A server cabinet with 500 kg of equipment stands on this floor pan; 3,000 are needed a year. Positions are from the centre of its underside. Door pins turn in snap-in bushes, for 7.5 mm holes in 1.5 mm sheet, at ±289.5 mm across and ±390 mm fore and aft, on a seat 38 mm up; all four corners are needed, so doors can hang on either side. Uprights of 40 × 30 mm tube stand at ±355 mm fore and aft, their outer faces 297 mm from the centre, against the cabinet's posts. Side panels rest on the pan's sides at 35.5 mm. Castors at ±262.5 and ±305 mm take four M6 screws on a 48 mm square, into a separate member above the floor. M12 rivet nuts for 16 mm holes go at ±262.5 and ±384 mm. Cables enter through a 300 × 76 mm slot, centred 292 mm towards the rear. Some air should pass at front and rear.

One sheet of 1.5 mm DC01, punched and folded, gives the pan 594 × 800 mm. The thickness suits the snap-in bushes. Front and rear walls rise 38 mm and turn inward in 25 mm lips, which hold the bushes; the wall below each lip carries the door's weight. The side walls stop at 35.5 mm, where the panels rest, and so pass 1 mm under the lips.

Each side wall has two notches 31 mm long. Without them the 30 mm tubes couldn't stand far enough out to touch the posts. Castor holes are 6.6 mm, and the load goes through the sheet to the member above, because the thin floor would bend if it carried the wheels alone.

The front and rear walls each have 73 upright slots, 4 × 22 mm, too narrow for a finger. Reliefs at the corners let all four sides fold, and the pan is coated after welding.

CAD program (FreeCAD, mm):

```python
"""Base, drawn upside down: the floor's underside lies on z = 0, the walls run toward -z, and the rear is at +y."""

import FreeCAD as App
import Part
from FreeCAD import Vector

BEND_R = 2  # inside radius, or the thickness if that is more
DOOR_W = 595
PIN_X = DOOR_W / 2 - 8
PIN_DEEP = 10
SOCKET_D = 7.5
TOP_W, DEPTH, CABINET_T = 600, 800, 1.5
WIDTH = TOP_W - 2 * CABINET_T  # over posts and side panels
CASTOR_X = WIDTH / 2 - 36
CASTOR_Y = 305
CASTOR_HOLES = 48
FOOT_Y = 384
FOOT_HOLE = 16
BASE_W, BASE_H, BASE_SIDE, LIP = WIDTH - 2 * CABINET_T, 38, 35.5, 25
VENT_W = 4
VENT_L = 22
VENT_PITCH = 7
VENT_FROM = 8
BASE_VENTS = 73
ENTRY_L = 300
ENTRY_W = 76
ENTRY_Y = 292
TUBE = 30
FRAME_SETBACK = 30
FRAME_Y = DEPTH / 2 - FRAME_SETBACK - TUBE / 2
SCREW_HOLE = 6.6


def bend_r(t):
    return max(BEND_R, t)


def bend(t):
    """How far a square bend reaches in from the outer faces."""
    return bend_r(t) + t


def block(width, depth, height):
    """A block hanging from z = 0, the underside of the floor."""
    return Part.makeBox(width, depth, height, Vector(-width / 2, -depth / 2, -height))


def edges_along(shape, axis):
    """The straight edges that run parallel to an axis."""
    return [e for e in shape.Edges if abs(e.tangentAt(e.FirstParameter).dot(axis)) > 0.999]


def round_pan(width, depth, height, radius):
    """A block with all four edges along x rounded."""
    body = block(width, depth, height)
    return body.makeFillet(radius, edges_along(body, Vector(1, 0, 0)))


def round_sides(width, depth, height, radius):
    """A block with the two edges along y at z = 0 rounded."""
    body = block(width, depth, height)
    edges = [e for e in edges_along(body, Vector(0, 1, 0)) if e.CenterOfMass.z > -0.01]
    return body.makeFillet(radius, edges)


def four(x, y):
    """Four points, mirrored about both axes."""
    return [(sx * x, sy * y) for sx in (-1, 1) for sy in (-1, 1)]


def pan_cutouts(lip):
    """Hinge sockets in both lips, for either hand of door, and the cable entry."""
    sockets = [
        Part.makeCylinder(SOCKET_D / 2, CABINET_T, Vector(x, y, -lip))
        for x, y in four(PIN_X, DEPTH / 2 - PIN_DEEP)
    ]
    entry = block(ENTRY_L, ENTRY_W, CABINET_T).translated(Vector(0, ENTRY_Y, 0))
    return sockets + [entry]


# floor, front and back, with the lips turned in at the walls' free edges
base = round_pan(BASE_W, DEPTH, BASE_H, bend(CABINET_T))
inside = round_pan(
    BASE_W, DEPTH - 2 * CABINET_T, BASE_H - 2 * CABINET_T, bend_r(CABINET_T)
).translated(Vector(0, 0, -CABINET_T))
base = base.cut(inside)
lip_gap = block(BASE_W, DEPTH - 2 * LIP, CABINET_T).translated(Vector(0, 0, CABINET_T - BASE_H))
base = base.cut(lip_gap)

# corner reliefs
reliefs = [
    block(2 * bend(CABINET_T), DEPTH, bend(CABINET_T)).translated(Vector(x, 0, 0))
    for x in (-BASE_W / 2, BASE_W / 2)
]
base = base.cut(reliefs)

# floor and sides
side_depth = DEPTH - 2 * bend(CABINET_T)
sides = round_sides(BASE_W, side_depth, BASE_SIDE, bend(CABINET_T))
inside = round_sides(
    BASE_W - 2 * CABINET_T, side_depth, BASE_SIDE - CABINET_T, bend_r(CABINET_T)
).translated(Vector(0, 0, -CABINET_T))
sides = sides.cut(inside)
base = base.fuse(sides).removeSplitter()

# the uprights stand in these notches, against the posts
notches = [
    block(2 * bend(CABINET_T), TUBE + 1, BASE_SIDE).translated(Vector(x, y, 0))
    for x, y in four(BASE_W / 2, FRAME_Y)
]
base = base.cut(notches)

vents = [
    block(VENT_W, DEPTH, VENT_L).translated(
        Vector((i - (BASE_VENTS - 1) / 2) * VENT_PITCH, 0, -VENT_FROM)
    )
    for i in range(BASE_VENTS)
]
base = base.cut(vents).cut(pan_cutouts(BASE_H))

castor_holes = [
    (x + dx, y + dy)
    for x in (-CASTOR_X, CASTOR_X)
    for y in (-CASTOR_Y, CASTOR_Y)
    for dx in (-CASTOR_HOLES / 2, CASTOR_HOLES / 2)
    for dy in (-CASTOR_HOLES / 2, CASTOR_HOLES / 2)
]
screws = [
    Part.makeCylinder(SCREW_HOLE / 2, BASE_H, Vector(x, y, -BASE_H)) for x, y in castor_holes
]
feet = [
    Part.makeCylinder(FOOT_HOLE / 2, CABINET_T, Vector(x, y, -CABINET_T))
    for x, y in four(CASTOR_X, FOOT_Y)
]
result = base.cut(screws).cut(feet).removeSplitter()
Part.show(result)
```
